An 8 mm wide toothed belt runs on a hollow aluminium pulley that has a rim on one side only, and this part keeps the belt from walking off the other side at about 2,100 rpm. The pulley measures 45 mm over its teeth, the belt's back runs at 23.7 mm radius, six M3 screws on a 35.5 mm circle pass through into the shaft behind, and a 27 mm tube stands in the centre and must not be touched. It works in a closed housing, carries only the light side push of the belt, and 1,000 are needed a year.

A separate flange lets the pulley's grooves be milled from the open end. The side push is small, so 1 mm of DC01 sheet is enough, clamped under the heads of the six screws that already hold the pulley.

The rim is 50 mm across: 25 mm radius stands 1.3 mm above the belt's back. The 29 mm bore clears the tube by 1 mm all round, and still leaves 1.5 mm of metal between the bore and the 3.4 mm screw holes.

It is laser cut, then tumbled until the rim is smooth, because the belt's edge rubs there and a burr would cut it. Zinc plating keeps off rust.

CAD program (FreeCAD, mm):

```python
"""Pulley flange."""

import math
import FreeCAD as App
import Part
from FreeCAD import Vector

CLEAR = {2.5: 2.9, 3: 3.4, 4: 4.5, 5: 5.5, 6: 6.6, 8: 9, 10: 11, 12: 13.5, 16: 18}


def polar(r, angle):
    return r * math.cos(math.radians(angle)), r * math.sin(math.radians(angle))


def ring(d, count, start=0):
    return [polar(d / 2, start + 360 * k / count) for k in range(count)]


def flat(circle, t, windows):
    """A plate from z = 0 up: its outline, and what the laser cuts out of it."""
    plate, *tools = [Part.makeCylinder(r, t, Vector(x, y, 0)) for x, y, r in [circle] + windows]
    return plate.cut(tools)


def holes(d, points):
    return [(x, y, d / 2) for x, y in points]


ROLL_IN_SCREWS = ring(35.5, 6)
ROLL_BORE = 29
ROLL_RIM_D = 50
PULLEY_FLANGE = flat((0, 0, ROLL_RIM_D / 2), 1, holes(ROLL_BORE, [(0, 0)]) + holes(CLEAR[3], ROLL_IN_SCREWS))

result = PULLEY_FLANGE
Part.show(result)
```
